A cloth trough that collects table tennis balls hangs from a steel arm on each side. This part joins the cloth to the arm.

- Arm: painted round tube, 12 mm diameter, straight where the part sits.
- The trough panel's edge beside the arm is 594 mm long and must be carried over its whole length. The panel is 1 mm polyester and needs a 12 mm lap for its seam. The catch net's lower edge is sewn on along the same line.
- The panel hangs away from the arm to one side, and balls must roll down it without catching.
- The arm is slid in by hand when the net is fitted, and folds upward with the cloth on it.
- Load: 100 balls of 2.7 g, and 10 N from a hand.
- Dry halls.
- 6,000 a year, two for each trough.

The load is under 13 N over 594 mm, so the cloth's strength decides nothing. Fit on the tube does. I use the same 1 mm polyester as the trough, die-cut as one strip 594 mm long and about 68 mm wide, and fold it over a form.

The strip makes a tube of 12.2 mm inside diameter, which slides over the 12 mm arm by hand without hanging loose. One end of the strip leaves the tube as a 20 mm flap. The flap is counted from the arm's axis. The trough panel laps the outer 12 mm of it, and the other 8 mm is wall of the tube. The tube closes about 9.5 mm from the axis, where the strip comes back down on the flap, so the panel's edge lies 1.5 mm over the tube.

The other end of the strip turns back through 75° and lies flat on the flap for about 10 mm, where it is stitched down. This closes the tube along its whole length with one straight seam, and the pull of the trough passes through the flap in its own plane.

CAD program (CadQuery, mm):

```python
"""Arm hem, drawn with its flap level: the trough panel is sewn on the flap's flat face at z = 0, which is the balls' side. In use the flap slopes steeply down from the arm, and the tube lies behind it.
X runs from the flap's free edge toward the arm, Y along the arm from the hem's middle."""

import math
import cadquery as cq

HUB_Y = -54
HUB_T = 3
BOOM_D = 12
BOOM_PIVOT = (78, 778)
BOOM_RISE = 1.5
BOOM_L, BOOM_R, LEG_L = 667, 30, 447  # the arm turns forward beside the table, and its leg carries the trough's side and lip
CRADLE_T = 2
CRADLE_PLAY = 0.4
CLOTH = 1
LAP = 12  # how far the trough panel lies over the flap for its seam
HEM_FROM, HEM_FLAP, HEM_R = 128, 20, BOOM_D / 2 + 0.1
OUTLET_HALF = 55
OUTLET_REAR = -135
OUTLET_Z = 620


def polar(r, angle, x=0, y=0):
    return x + r * math.cos(math.radians(angle)), y + r * math.sin(math.radians(angle))


def walk(path, side=0.0, grow=0.0):
    """Points in XZ along a path of lengths and (angle, radius), from the origin toward +X: the start, then the middle and end of each step; side shifts them to the left, grow widens each radius."""
    here, heading = (0, 0), 0
    points = [polar(side, 90)]
    for step in path:
        if isinstance(step, tuple):
            turn, radius = step[0], math.copysign(step[1] + grow, step[0])
            centre = polar(radius, heading + 90, *here)
            points += [polar(side - radius, heading + turn * f + 90, *centre) for f in (0.5, 1)]
            heading += turn
            here = polar(-radius, heading + 90, *centre)
        else:
            points += [polar(side, heading + 90, *polar(step * f, heading, *here)) for f in (0.5, 1)]
            here = polar(step, heading, *here)
    return points


def trace(profile, path, points):
    """Draw a path's lines and arcs through its points."""
    for step, middle, end in zip(path, points[1::2], points[2::2]):
        profile = profile.threePointArc(middle, end) if isinstance(step, tuple) else profile.lineTo(*end)
    return profile


def folded(path, thickness, width):
    """A strip that starts flat on z = 0 and is folded along a path with inside radii."""
    under, over = (walk(path, side, thickness / 2) for side in (-thickness / 2, thickness / 2))
    profile = cq.Workplane("XZ", origin=(0, 0, thickness / 2)).moveTo(*under[0])
    profile = trace(profile, path, under).lineTo(*over[-1])
    profile = trace(profile, path[::-1], over[::-1]).close()
    return profile.extrude(width / 2, both=True)


def rod_pivot(d, at, rise):
    """An arm's pivot behind the steel plate that carries it: X along the arm, Z toward the table."""
    x, z = polar(1, rise)
    return cq.Plane(
        origin=(at[0], HUB_Y + HUB_T + CRADLE_T + (d + CRADLE_PLAY) / 2, at[1]),
        xDir=(x, 0, z),
        normal=(0, -1, 0),
    )


def hem_plane(start, end, toward, off):
    """The plane that runs from a rod, off from its axis, down to a point: origin beside the rod's start, X down the cloth, Z to the balls' side."""
    along = (end - start).normalized()
    down = (toward - start) - along * (toward - start).dot(along)
    up = along.cross(down).normalized()
    up = up * math.copysign(1, up.z)
    share = off / down.Length
    normal = up * math.sqrt(1 - share * share) + down.normalized() * share
    return cq.Plane(origin=start + normal * off, xDir=down - normal * off, normal=normal)


def on_line(start, along, plane):
    """Where a line meets a plane."""
    return start + along * ((plane.origin - start).dot(plane.zDir) / along.dot(plane.zDir))


BOOM_PLANE = rod_pivot(BOOM_D, BOOM_PIVOT, BOOM_RISE)
OUTLET_BACK = cq.Vector(OUTLET_HALF, OUTLET_REAR, OUTLET_Z)
HEM_START, HEM_END, LEG_START, LEG_END = (
    BOOM_PLANE.toWorldCoords((x, 0, z))
    for x, z in (
        (HEM_FROM - BOOM_PIVOT[0], 0),
        (BOOM_L, 0),
        (BOOM_L + BOOM_R, BOOM_R),
        (BOOM_L + BOOM_R, BOOM_R + LEG_L - 3.8),
    )
)
GUTTER_SINK = 0.75 * CLOTH
APRON_PLANE = hem_plane(HEM_START, HEM_END, OUTLET_BACK, HEM_R + 1.5 * CLOTH)
GUTTER_PLANE = hem_plane(LEG_START, LEG_END, OUTLET_BACK, HEM_R + 1.5 * CLOTH + GUTTER_SINK)
APRON_IN = APRON_PLANE.toWorldCoords((HEM_FLAP - LAP, 0, 0))
APRON_OUT = on_line(APRON_IN, HEM_END - HEM_START, GUTTER_PLANE)


def hem_path():
    """A flap, a tube round the arm, and a return that lies on the flap and is stitched to it."""
    r, turn = HEM_R + CLOTH / 2, math.radians(75)
    drop = (r * (1 + math.cos(turn)) - 1.02 * CLOTH - 1.5 * CLOTH * (1 - math.cos(turn))) / math.sin(turn)
    return [HEM_FLAP, (255, HEM_R), drop, (-75, CLOTH), HEM_FLAP - (r + 1.5 * CLOTH) * math.sin(turn) - drop * math.cos(turn)]


result = folded(hem_path(), CLOTH, (APRON_OUT - APRON_IN).Length)
```
